- Wiring support inside an electrical cabinet. Bundles are strapped along it with cable ties so that they cannot sag or rub when the cabinet is rolled or lifted.
- Four places use it: under the roof skin, on the floor, upright on an end wall, and upright on the side of a 30 mm square post with 3 mm corner radii.
- Bundles are 6 to 22 mm across. The longest run needs nine ties over 760 mm.
- The heaviest bundle is four 25 mm² copper leads, about 1 kg over that length.
- Ties are put in after the cabinet is painted, often from one side only.
- The place on the end wall is beside a hot-air outlet.
- Quantity: 800 a year.

Four surfaces need the same thing, a slotted edge standing clear of the sheet, so one angle is used for all. It is 800 mm long, laser cut and folded from 1.5 mm S235, welded on by its foot and powder coated with the cabinet. Steel also stands the warmth near the outlet, where a glued plastic base might let go.

The foot is 20 mm wide. On the post, the flat between the rounded corners is 30 - 2 x 3 = 24 mm, so the foot lies fully on it with 2 mm to spare at each side.

The other leg is 30 mm high and has nine slots, 8 x 4 mm, at 95 mm pitch. They lie 8 mm in from the free edge. A tie goes through a slot and back round that edge, so it can be threaded without reaching behind the foot. The bundle weighs only about 10 N, and the fold makes the thin sheet stiff enough along its length.

The part in CadQuery (millimetres):

```python
"""Tie angle. Welded on by its foot; ties go through the slots and round the free edge."""

import cadquery as cq

SKIN = 1.5
TIE_SLOT = (4, 8)
ANGLE_L, ANGLE_H, ANGLE_FOOT, ANGLE_SLOT_UP, ANGLE_TIES = 800, 30, 20, 5, (95, 9)

top, bottom = ANGLE_H / 2, -ANGLE_H / 2

# each inside radius is one thickness
angle = (
    cq.Workplane("YZ")
    .moveTo(top, 0)
    .lineTo(bottom + 2 * SKIN, 0)
    .tangentArcPoint((bottom, -2 * SKIN), relative=False)
    .lineTo(bottom, -ANGLE_FOOT)
    .lineTo(bottom + SKIN, -ANGLE_FOOT)
    .lineTo(bottom + SKIN, -2 * SKIN)
    .tangentArcPoint((bottom + 2 * SKIN, -SKIN), relative=False)
    .lineTo(top, -SKIN)
    .close()
    .extrude(ANGLE_L / 2, both=True)
)

slots = (
    cq.Workplane("XY")
    .center(0, ANGLE_SLOT_UP)
    .rarray(ANGLE_TIES[0], 1, ANGLE_TIES[1], 1)
    .rect(TIE_SLOT[1], TIE_SLOT[0])
    .extrude(-SKIN)
    .edges("|Z")
    .fillet(1)
)

result = angle.cut(slots)
```
